A machine's loading arm needs its underside and front end closed, so that nobody reaches the cylinder and cables inside. Sizes in mm; x = 0 is the cabinet's front, negative toward the operator; y from the centre line, z from the floor.

- Side covers: inner faces at y ±385. Their front edges stand at x −978 from z 1015 down to 878, then slope back to x −928 at z 745. Their folded tops reach inward to y ±315 and must be closed in front.
- Front fixing: M5 nuts in a cross-tie's face at x −978.5, y ±355, z 940. The tie's top is at z 970 and should be hidden.
- Rear fixing: M5 nuts in the frame at x 1.5, y ±300, z 760.
- Between y ±315 the operator's hands pass over the front, so keep it below z 985, without a raw edge.
- It must come off for service, once the side covers are off. 20 a year, painted.

Floor and front can be one sheet, which leaves no joint at the operator's knees. I cut it from 1.5 mm DC01 by laser and fold it; at 20 a year no press tool would pay. Then it is powder coated.

From the floor at z 745 the sheet folds up about 69°, following the side covers' sloping edge, and stands upright from z 878. It is 769 mm wide, which leaves 0.5 mm to each side cover.

In the middle the front ends at z 975, just above the tie. There a 20 mm lip folds inward, so hands meet a rounded bend. Outside y ±315 two flat ears rise to z 1015 and close the ends of the side covers. Their inner edges stand for 40 mm beside the operator's hands; left as cut, they would be raw there and end in square corners. So the ears' top corners have a 5 mm radius, like the bends of the side covers behind them, and all edges of ears and lip are rounded to 0.5 mm before coating.

At the rear a 28 mm flange turns up against the frame and takes two screws. Flanges 12 mm high stiffen the floor's long edges. Two more screws hold the front, all in 6.5 mm holes, so the sheet can find its place on the frame.

The part in build123d (millimetres):

```python
"""Nose. The arm's floor, folded up into the sloped nose with its two ears.
Here z = 0 is its underside, which is z 745 in the brief; x and y are the brief's."""

import math
from build123d import *

FRONT = (-1, 0, 0)
REAR = (1, 0, 0)
SHIM = 5


def pm(*sizes, about=0):
    """Each size to either side of a centre."""
    return tuple(about + side * size for size in sizes for side in (-1, 1))


SHEET, GAP, COVER_HOLE = 1.5, 1, 6.5
HEM = 20
ENTRY_Y = 315
TUBE = 60
POST_Y = 435
WAIST_Z = 760
PLATE_SCREW_Y = 300
SPACER = 15
SIDE_OUT = POST_Y - TUBE / 2 - SHIM - SPACER
ARM_TIP = -980
ARM_TOP = 1015
ARM_BOTTOM = 745
NOSE_KNEE_Z, NOSE_FOOT_X, NOSE_LIP_Z, NOSE_SCREW = 878, -930, 975, (355, 940)
LIP_Y = ENTRY_Y
EAR_R = 5  # the ears' top corners, beside the operator's hands


def spots(way, xs=0, ys=0, zs=0):
    """Places on a grid, each with its z axis along way."""
    each = lambda v: v if isinstance(v, (tuple, list)) else (v,)
    across = (0, 1, 0) if way[0] else (1, 0, 0)
    return [Location(Plane((x, y, z), x_dir=across, z_dir=way)) for x in each(xs) for y in each(ys) for z in each(zs)]


def holes(places, d, depth, mode=Mode.SUBTRACT):
    with Locations(*places):
        Cylinder(d / 2, depth, align=(Align.CENTER, Align.CENTER, Align.MAX), mode=mode)


def block(xs, ys, zs, mode=Mode.ADD):
    with Locations((sum(xs) / 2, sum(ys) / 2, sum(zs) / 2)):
        Box(abs(xs[1] - xs[0]), abs(ys[1] - ys[0]), abs(zs[1] - zs[0]), mode=mode)


def flange(face, at, toward, width, angle, leg, t=SHEET):
    """Folds a leg up from the edge at that point of a sheet lying on face; gives the leg's own face, with y along the leg."""
    edge = face * Pos(*at) * Rot(Z=toward - 90)
    root = (edge * Pos(0, 0, t / 2) * Rot(X=90)) * Face.make_rect(width, t)
    revolve(root, Axis((edge * Pos(0, 0, 2 * t)).position, Plane(edge).x_dir), angle)
    face = edge * Pos(0, 0, 2 * t) * Rot(X=angle) * Pos(0, 0, -2 * t)
    with Locations(face):
        Box(width, leg, t, align=(Align.CENTER, Align.MIN, Align.MIN))
    return face


half, r = SIDE_OUT - GAP / 2, 2 * SHEET
rise, run = NOSE_KNEE_Z - ARM_BOTTOM, NOSE_FOOT_X - ARM_TIP
angle = math.degrees(math.atan2(rise, run))
foot, knee = r * math.tan(math.radians(angle / 2)), r * math.tan(math.radians(45 - angle / 2))
start, end = NOSE_FOOT_X + foot, SHEET - r
slope_leg, upright_leg = math.hypot(rise, run) - foot - knee, NOSE_LIP_Z - NOSE_KNEE_Z - knee - r
with BuildPart() as nose:
    block((start, end), pm(half - r - SHEET), (0, SHEET))
    block((start + 10, end - 10), pm(half - r), (0, SHEET))
    for side in (-1, 1):
        flange(Pos(), ((start + end) / 2, side * (half - r)), side * 90, end - start - 20, 90, 12 - r)
    flange(Pos(), (end, 0), 0, 2 * (half - r - SHEET), 90, 28 - r)
    slope = flange(Pos(), (start, 0), 180, 2 * (half - r - SHEET), angle, slope_leg)
    with Locations(slope):
        block(pm(half), (r, slope_leg), (0, SHEET))
    upright = flange(slope, (0, slope_leg), 90, 2 * half, 90 - angle, upright_leg)
    flange(upright, (0, upright_leg), 90, 2 * (LIP_Y - r), 90, HEM - r)
    with Locations(upright):
        for side in (-1, 1):
            block((side * LIP_Y, side * half), (upright_leg, ARM_TOP - NOSE_KNEE_Z - knee), (0, SHEET))
            block((side * (LIP_Y - r), side * LIP_Y), (upright_leg - r, upright_leg), (0, SHEET), Mode.SUBTRACT)
    # All edges of ears and lip are rounded to 0.5 before coating, which isn't drawn
    fillet(nose.edges().filter_by(Axis.X).group_by(Axis.Z)[-1], EAR_R)
    holes(spots(FRONT, ARM_TIP, pm(NOSE_SCREW[0]), NOSE_SCREW[1] - ARM_BOTTOM) + spots(REAR, SHEET, pm(PLATE_SCREW_Y), WAIST_Z - ARM_BOTTOM), COVER_HOLE, SHEET)

result = nose.part
```
